- Carries helium from the inlet union on an instrument's rear panel to a gas filter on its floor.
- Datum: the union's port face, which looks forwards.
- The filter's port face looks rearwards. It lies 64.5 mm forward, 35 mm to the left and 24.5 mm down.
- Both are 10-32 coned ports for 1/16 in (1.59 mm) tube. The tube ends 11.5 mm inside each face.
- Each nut stands 6 mm out of its port and slides back 11 mm along the tube for fitting.
- Gas: up to 4 bar and 110 mL/min, room temperature. It must stay clean and free of oil.
- The shop's bender has a 5 mm centreline radius for this tube.
- One per instrument, 500 a year.

The two ports face each other but are offset by √(35² + 24.5²) = 42.7 mm. A Z with two right-angle bends joins them: straight out of the union, across on the slant, then straight into the filter. Both bends use the 5 mm radius, so one bender setting makes the part.

The cross leg runs 24 mm ahead of the union. That leaves 19 mm of straight tube before the bend, against the 17 mm that the nut needs. The filter end has 35.5 mm.

The tube is 316 stainless, 1.59 mm outside with a 1.0 mm bore. It stays clean and takes a swaged ferrule. At 4 bar the wall carries 0.4 × 0.5 / 0.295 = 0.7 MPa. Over its 126 mm length, 110 mL/min of helium loses at most about 2 mbar, so a wider tube would gain nothing.

The model, in FreeCAD:

```python
"""Supply tube.

The origin is under the instrument's front right corner: x runs to the rear, y to the left, z up.
The brief's datum, the union's port face, is centred on (394.5, 125, 45).
"""

import math

import FreeCAD as App
import Part
from FreeCAD import Vector

X = Vector(1, 0, 0)

DEPTH = 410
T = 1.5
FOOT_H = 8
FLOOR = FOOT_H + T
BACK = DEPTH - 2 * T
UNION_IN = 14
TUBE_D, TUBE_BORE, TUBE_BEND = 1.59, 1.0, 5
PORT_FLOOR = 11.5
GAS_UNION = Vector(BACK + T, 125, 45)
FILTER_D = 20
FILTER_L = 130
CLIP_T = 1
FILTER = Vector(200, 160, FLOOR + CLIP_T + FILTER_D / 2)


def route(points):
    """A path through the points, with its square corners rounded to the tube's bend."""
    edges = []
    last = points[0]
    for before, corner, after in zip(points, points[1:], points[2:]):
        back = (before - corner).normalize()
        ahead = (after - corner).normalize()
        start = corner + back * TUBE_BEND
        middle = corner + (back + ahead) * (TUBE_BEND * (1 - math.sqrt(0.5)))
        end = corner + ahead * TUBE_BEND
        edges.append(Part.LineSegment(last, start).toShape())
        edges.append(Part.Arc(start, middle, end).toShape())
        last = end
    edges.append(Part.LineSegment(last, points[-1]).toShape())
    return Part.Wire(edges)


def sweep(path, start, diameter):
    """A round rod along a path that sets out towards -x."""
    profile = Part.Wire([Part.Circle(start, Vector(-1, 0, 0), diameter / 2).toShape()])
    return path.makePipeShell([profile], True, False)


gas = GAS_UNION - X * UNION_IN  # faces -x
dirty = FILTER + X * FILTER_L  # faces +x
far = 24

points = [
    gas + X * PORT_FLOOR,
    gas - X * far,
    Vector(gas.x - far, dirty.y, dirty.z),
    dirty - X * PORT_FLOOR,
]
path = route(points)
tube = sweep(path, points[0], TUBE_D).cut(sweep(path, points[0], TUBE_BORE))

result = tube
Part.show(result)
```
